One plain end washer is to serve twelve places in an overhead carrier, which makes 1,200 a year. An M8 socket-head screw, head 13 mm across, holds it each time.

The hardest place is a wheel's shaft. The screw sits in the shaft's end and pulls the washer against the wheel's hub. The hub's bore is 25 mm, chamfered 1 mm, with a keyway that reaches 15.8 mm from the axis. The shaft ends 0.5 mm inside the hub, so the washer spans the bore unsupported. The screw is tightened to 6 kN.

At the shaft's other end the washer may press on a bearing's inner ring, 25 mm bore and 36.6 outside, and must not reach the seal beyond it. Elsewhere it covers holes of 16.2 and 13.5 mm in plates.

The outside diameter has little freedom: more than 31.6 mm to reach across the keyway, less than 36.6 mm to stay off the bearing's seal. I take 32, which leaves only the keyway's two outer corners uncovered.

Thickness follows from spanning the 25 mm bore. The screw head presses at a radius of about 5.5 mm and the hub supports from 13.5, so 6 kN bends the washer across its middle with 6,000 / π × 8 = 15.3 N m. Across 23 mm of metal, 5 mm thickness gives 160 MPa. With 3 mm it would be 443 MPa, and S235 would dish.

The hole is 9 mm, the normal clearance for M8. Laser cutting from S235 sheet needs no punch. Tumbling takes off the burr, which matters against a bearing ring, and zinc plating keeps rust away.

The part in CadQuery (millimetres):

```python
"""Wheel washer."""

import cadquery as cq

CLEAR = {3: 3.4, 4: 4.5, 5: 5.5, 6: 6.6, 8: 9, 10: 11, 12: 13.5, 14: 15.5}  # ISO 273 clearance holes
COLLAR_D = 32
WASHER_T = 5


def tube(outside, inside, length):
    return cq.Workplane("XY").circle(outside / 2).circle(inside / 2).extrude(length)


def make_wheel_washer():
    return tube(COLLAR_D, CLEAR[8], WASHER_T)


result = make_wheel_washer()
```
